The last gear of a steering servo also forms its output shaft and carries the steering horn. Design it as one rotating part. Heights are from the servo's base.

1. Driven by a hardened pinion, 10.0 mm away: module 0.4, 15 teeth, shift +0.3, 20°, from 12.05 to 17.25. Reduction about 2.3.
2. Peak torque 0.9 N·m for 2 s, 0.2 N·m held; 127 rpm.
3. Runs on two 6 × 10 × 2.5 bearings: on the outer ring of the lower one (10.4 to 12.9), in the inner ring of the upper one (22.1 to 24.6). Both are already fixed in the housing, which must lift off by hand.
4. Horn: standard 25-tooth, 5.9 mm, with an M3 screw 5 deep; shaft tip below 33.
5. Turns a sensor through a coupler 3 high: a 4.5 mm hexagon with a 1.2 mm key reaching 3.4 from the axis, opposite the dowel; its foot is at 13.05.
6. Carries a 2 × 8 dowel crosswise at 20.2, tip 7 from the axis, loaded with 150 N.
7. End wall 7.5 from the axis; floor at 11.8, but at 10.0 within a radius of 6.6.
8. Light; 10,000 a year.

The mesh force is 0.9 N·m / 7 mm = 129 N. On a 4.6 mm face that gives about 210 MPa at the roots with a form factor of 3, which 7075 aluminium carries at a third of steel's weight. It is turned from bar at both ends, then hobbed and broached.

Thirty-five teeth with a shift of −0.3 give 2.33:1 and a 14.56 mm tip, clear of the end wall. Below them a 12 mm skirt is bored 10.01 to slide over the lower bearing, and the upper journal is 5.99. Both slide, so the housing comes off without a puller.

The dowel sits 4.5 mm deep in a 7 mm stem, with about 1 mm of solid metal between its hole and the drilled ends above and below. The coupler's keyed hexagon is broached 3 mm deep, with 0.8 mm of chip room beyond. Above the journal a 5.3 mm neck gives the spline broach a run-out. Around the M3 thread it sees only about 34 MPa in shear.

CAD program (CadQuery, mm):

```python
"""Output gear."""

import math
import cadquery as cq


class Gear:
    def __init__(self, module, teeth, shift, face, angle=20):
        self.module, self.teeth, self.shift, self.face, self.angle = module, teeth, shift, face, angle


LEAD_IN = 0.3  # chamfer on seats and spigots
FINE_LEAD_IN = 0.1  # the same on gear bores and pins
END_PLAY = 0.15  # of the output gear and of each pin, between the shells
OUTPUT_WHEEL = Gear(0.4, 35, -0.3, 4.6)
BACKLASH = 0.02  # in modules, off each tooth's thickness
METAL_PRESS = 0.01
BEARING_BORE, BEARING_D, BEARING_W = 6, 10, 2.5  # MR106
SHOULDER_D, RELIEF_D, RELIEF_H = 7, 8.8, 0.15  # each shoulder touches one ring only
LOWER_BEARING_Z, UPPER_BEARING_Z = 10.4, 22.1
RING_PLAY = 0.01  # each bearing is pressed into its shell by one ring; the output gear slides on the other
TIP_Z, NECK_D = 29.5, 5.3
SPLINE_TEETH, SPLINE_D, SPLINE_H, SPLINE_CHAMFER = 25, 5.9, 3.5, 0.3  # standard 25T servo horn serration
SPLINE_ROOT_D, SPLINE_GROOVE = 5.35, 90  # straight V flanks: tooth and groove are equally wide at half depth
HORN_THREAD, HORN_DEPTH, HORN_DRILL, HORN_DRILL_DEPTH = 3, 5, 2.5, 6.5  # M3 for the horn screw
SKIRT_D, SKIRT_Z, OUTPUT_WHEEL_Z = 12, 10.5, 12.3
HEX_AF, HEX_H, CHIP_ROOM = 4.5, 3, 0.8  # broached seat of the coupler
KEY_W, KEY_R = 1.2, 3.4  # keyway at one corner of that seat, opposite the stop pin: the coupler goes in one way only
STOP_D, STOP_L, STOP_DRILL = 2, 8, 1.8  # stop pin, pressed crosswise into the stem
STOP_Z, STOP_REACH = 20.2, 7  # its height, and its tip from the output's axis
SEAT_TOP = LOWER_BEARING_Z + BEARING_W
COUPLER_Z = SEAT_TOP + RELIEF_H
OUTPUT_WHEEL_TOP = OUTPUT_WHEEL_Z + OUTPUT_WHEEL.face
JOURNAL_Z = UPPER_BEARING_Z - END_PLAY
JOURNAL_TOP = UPPER_BEARING_Z + BEARING_W
STEM_R = SHOULDER_D / 2
STOP_DEPTH = STOP_L - STOP_REACH + STEM_R
SPLINE_Z = TIP_Z - SPLINE_H


def slope(degrees):
    return math.tan(math.radians(degrees))


def polar(radius, angle):
    return radius * math.cos(angle), radius * math.sin(angle)


def drill_point(d):
    """Height of a 118 degree drill's cone."""
    return d / 2 / slope(59)


def tip_r(gear):
    return gear.module * (gear.teeth / 2 + 1 + gear.shift)


def root_r(gear):
    return gear.module * (gear.teeth / 2 - 1.25 + gear.shift)


def flank(gear, top):
    """Corners of one flank from the root to the radius top, as (radius, angle from the tooth's middle); the last three lie on the involute."""
    alpha, pitch = math.radians(gear.angle), gear.module * gear.teeth / 2
    base, root = pitch * math.cos(alpha), root_r(gear)
    half = gear.module * (math.pi / 2 + 2 * gear.shift * math.tan(alpha) - BACKLASH) / (2 * pitch) + math.tan(alpha) - alpha
    low, high = (math.sqrt(max(r / base, 1) ** 2 - 1) for r in (root, top))
    involute = [(base * math.hypot(1, roll), half - roll + math.atan(roll)) for roll in (low, 0.35 * low + 0.65 * high, high)]
    return [(root, half)] * (root < base) + involute


def teeth(gear, top):
    """Outline of a spur gear with a tooth on +X, its teeth ending at the radius top."""
    side, step = flank(gear, top), 2 * math.pi / gear.teeth
    outline = cq.Workplane("XY").moveTo(*polar(side[0][0], -side[0][1]))
    for k in range(gear.teeth):
        rise, fall = ([polar(r, k * step + way * a) for r, a in side] for way in (-1, 1))
        if len(side) > 3:
            outline = outline.lineTo(*rise[1])
        outline = (
            outline.threePointArc(rise[-2], rise[-1])
            .threePointArc(polar(side[-1][0], k * step), fall[-1])
            .threePointArc(fall[-2], fall[-3])
        )
        if len(side) > 3:
            outline = outline.lineTo(*fall[0])
        outline = outline.threePointArc(polar(root_r(gear), (k + 0.5) * step), polar(side[0][0], (k + 1) * step - side[0][1]))
    return outline.close()


def output_outside():
    """Turned outline of the output gear, from the spline's tip to the skirt, as (radius, z)."""
    spline, neck, journal, wheel, skirt = SPLINE_D / 2, NECK_D / 2, (BEARING_BORE - RING_PLAY) / 2, tip_r(OUTPUT_WHEEL), SKIRT_D / 2
    return [(spline - SPLINE_CHAMFER, TIP_Z), (spline, TIP_Z - SPLINE_CHAMFER), (spline, SPLINE_Z), (neck, SPLINE_Z), (neck, JOURNAL_TOP), (journal - 0.15, JOURNAL_TOP), (journal, JOURNAL_TOP - LEAD_IN),
            (journal, JOURNAL_Z), (STEM_R, JOURNAL_Z), (STEM_R, OUTPUT_WHEEL_TOP), (wheel - 0.2, OUTPUT_WHEEL_TOP), (wheel, OUTPUT_WHEEL_TOP - 0.2),
            (wheel, OUTPUT_WHEEL_Z), (skirt, OUTPUT_WHEEL_Z), (skirt, SKIRT_Z + 0.2), (skirt - 0.2, SKIRT_Z)]


def output_recess():
    """Bored seat of the lower bearing, from its mouth inward, as (radius, z)."""
    seat = (BEARING_D + RING_PLAY) / 2
    return [(seat + LEAD_IN, SKIRT_Z), (seat, SKIRT_Z + LEAD_IN), (seat, SEAT_TOP), (RELIEF_D / 2, SEAT_TOP), (RELIEF_D / 2 - LEAD_IN, COUPLER_Z), (HEX_AF / 2 + LEAD_IN, COUPLER_Z), (HEX_AF / 2, COUPLER_Z + LEAD_IN)]


def serration():
    """Corners of the spline's V grooves, with a groove on +X; the flanks run on a little past the tips."""
    step, lean = 2 * math.pi / SPLINE_TEETH, slope(SPLINE_GROOVE / 2)
    x, y = polar((SPLINE_D + SPLINE_ROOT_D) / 4, step / 4)
    side = [(r, y + (r - x) * lean) for r in (SPLINE_ROOT_D / 2, SPLINE_D / 2 + 0.02)]
    groove = [(r, -w) for r, w in side[::-1]] + side
    return [polar(math.hypot(r, w), k * step + math.atan2(w, r)) for k in range(SPLINE_TEETH) for r, w in groove]


def keyed_hexagon():
    """The coupler's seat."""
    key = cq.Workplane("XY", origin=(-KEY_R / 2, 0, COUPLER_Z)).rect(KEY_R, KEY_W).extrude(HEX_H)
    return cq.Workplane("XY", origin=(0, 0, COUPLER_Z)).polygon(6, HEX_AF / math.cos(math.pi / 6)).extrude(HEX_H).union(key)


pilot_end, horn_end = COUPLER_Z + HEX_H + CHIP_ROOM, TIP_Z - HORN_DRILL_DEPTH
horn_hole = [(0, horn_end - drill_point(HORN_DRILL)), (HORN_DRILL / 2, horn_end), (HORN_DRILL / 2, TIP_Z - HORN_DEPTH), (HORN_THREAD / 2, TIP_Z - HORN_DEPTH), (HORN_THREAD / 2, TIP_Z - 0.15), (HORN_THREAD / 2 + 0.15, TIP_Z)]
gear = (
    cq.Workplane("XZ")
    .polyline([*output_outside(), *output_recess(), (HEX_AF / 2, pilot_end), (0, pilot_end + drill_point(HEX_AF)), *horn_hole])
    .close()
    .revolve(360, (0, 0, 0), (0, 1, 0))
)

spline_grooves = cq.Workplane("XY", origin=(0, 0, SPLINE_Z)).circle(SPLINE_D).polyline(serration()).close().extrude(SPLINE_H)
gear = gear.cut(spline_grooves)

wheel = teeth(OUTPUT_WHEEL, tip_r(OUTPUT_WHEEL) + 0.02).extrude(OUTPUT_WHEEL.face)
tooth_gaps = cq.Workplane("XY").circle(tip_r(OUTPUT_WHEEL) + 1).extrude(OUTPUT_WHEEL.face).cut(wheel)
gear = gear.cut(tooth_gaps.translate((0, 0, OUTPUT_WHEEL_Z)))

gear = gear.cut(keyed_hexagon())

seat, reamed = (STOP_D - METAL_PRESS) / 2, STEM_R - STOP_DEPTH  # stop pin's hole
stop_hole = (
    cq.Workplane("XY", origin=(0, 0, STOP_Z))
    .polyline([(STEM_R, 0), (STEM_R, seat + FINE_LEAD_IN), (STEM_R - FINE_LEAD_IN, seat), (reamed, seat), (reamed, STOP_DRILL / 2), (reamed - 0.5, STOP_DRILL / 2), (reamed - 0.5 - drill_point(STOP_DRILL), 0)])
    .close()
    .revolve(360, (0, 0, 0), (1, 0, 0))
)
result = gear.cut(stop_hole)
```
